- A hand-turned sleeve that locks a drone's folding arm. 1,600 a year.
- Datum: the face where the two hinge halves meet.
- Inboard half: M30 x 1.5 male thread from 7.5 inboard up to the face.
- Outboard half: flange 28 mm across, 10 long, then a 45 degree cone down to 25.1; beyond it a 25 ±0.1 mm tube, on which the sleeve stays when open.
- A spring pawl with a nib 1.6 wide pushes outward, 8 to 10 inboard of the face. It should click as the sleeve tightens and stop it from loosening.
- To fold, the sleeve must clear the face, and then not slide about.
- Rotor thrust bends the joint by up to 15 N m. Rain, grit and vibration.

Since the thread is on one half and the cone on the other, the sleeve works as a union nut: its own inner cone pulls the flange against the opposite face. A 28.06 mm bore fits closely over the flange and helps to carry the bending that hand tightening alone can't hold.

It is turned from 7075, as the wall over the thread relief is only about 1.2 mm under the grip flutes. Twenty-four pockets in the mouth give a click every 15 degrees, or 0.06 mm of travel. Each has a square flank against loosening and a 38 degree ramp for tightening. The flank stops the sleeve from unscrewing, but it can still ease back by almost a click. Hand tightening stretches the joint by only a few thousandths of a millimetre, so friction in the thread and on the cone alone keeps the clamping force, and the sleeve must be checked by hand before each flight. The mouth is thickened to 36.5 mm to leave metal behind the pockets.

The thread lets go after five turns, or 7.5 mm. Slid 3 mm further by hand, the sleeve clears the face by 0.5. A groove in the 25.4 mm collar holds an O-ring that brakes it on the tube. Eight flutes give the fingers a grip.

The part in CadQuery (millimetres):

```python
"""Lock sleeve. A union nut: it is screwed on the inboard half, and its collar clamps the two halves' faces together.
x runs outboard along the arm; the face where the halves meet is x = 54."""

import math
import cadquery as cq

lock_d = 30
mouth_d = 30.4
land_x = 46.5
joint_x = 54
flange_d = 28
cone_x = 64
sleeve_x, sleeve_l, sleeve_d, sleeve_flutes, flute_r, ring_flutes = 44, 34, 35, 8, 19.4, 20
collar_bore, seal_x, seal_w, seal_groove = 25.4, 75, 2, 27.5  # an O-ring 25 x 1.5 brakes the sleeve on the tube
catch_nib = 1.6
teeth, tooth_depth, tooth_r, tooth_fillet, tooth_ramp = 24, 1.7, 16.2, 0.75, 38  # the ratchet inside the sleeve's mouth


def tan(degrees):
    return math.tan(math.radians(degrees))


def turned(profile):
    """Revolves a profile of (diameter, place along the axis) about x."""
    return cq.Workplane("XY").polyline([(x, d / 2) for d, x in profile]).close().revolve(360, (0, 0, 0), (1, 0, 0))


def cone_point(d):
    """Where the flange's 45 degree cone is d across."""
    return d, cone_x + (flange_d - d) / 2


def sleeve_outside():
    end, ring = sleeve_x + sleeve_l, sleeve_x + sleeve_l - 8
    return [(30.4, end), (32, end - 0.8), (32, ring), (sleeve_d, ring - 1.5), (sleeve_d, sleeve_x + 2.25), (sleeve_d + 1.5, sleeve_x + 1.5), (sleeve_d + 1.5, sleeve_x)]


def sleeve_inside(thread_d):
    """From the mouth: ratchet, thread, the bore that centres the flange, the cone that draws it home, and the collar round the tube."""
    pilot = flange_d + 0.06
    return [(mouth_d, sleeve_x), (mouth_d, land_x + 0.2), (thread_d, land_x + 0.2 + (mouth_d - thread_d) / 2), (thread_d, sleeve_relief()[1]), (pilot, sleeve_relief()[1]),
            cone_point(pilot), cone_point(collar_bore), (collar_bore, sleeve_x + sleeve_l)]


def sleeve_relief():
    return joint_x + 1, joint_x + 4


def tooth_path():
    """The middle of a ratchet pocket's round end, with where its square flank and its ramp begin: y, z."""
    y, low = catch_nib / 2 + 0.1 - tooth_fillet, mouth_d / 2 - 1.5
    return [(y, low), (y, tooth_r), (y - (tooth_r - low) / tan(tooth_ramp), low)]


end = sleeve_x + sleeve_l
sleeve = turned(sleeve_outside() + sleeve_inside(lock_d))
for d, (x0, x1) in ((mouth_d, sleeve_relief()), (seal_groove, (seal_x, seal_x + seal_w))):
    sleeve = sleeve.cut(cq.Workplane("YZ", origin=(x0, 0, 0)).circle(d / 2).extrude(x1 - x0))

# Centre radius, first angle, count, radius and first x of the flutes in the body and in the end ring
for centre_r, angle, count, r, start in (
    (flute_r, 180 / sleeve_flutes, sleeve_flutes, 3, sleeve_x + 2.25),
    (17.4, 0, ring_flutes, 2, end - 8),
):
    flutes = cq.Workplane("YZ", origin=(start, 0, 0)).polarArray(centre_r, angle, 360, count).circle(r).extrude(end - start)
    sleeve = sleeve.cut(flutes)

pocket = (
    cq.Workplane("YZ", origin=(sleeve_x, 0, 0))
    .polyline(tooth_path())
    .close()
    .offset2D(tooth_fillet, "arc")
    .extrude(tooth_depth)
)
for k in range(teeth):
    sleeve = sleeve.cut(pocket.rotate((0, 0, 0), (1, 0, 0), k * 360 / teeth))

result = sleeve
```
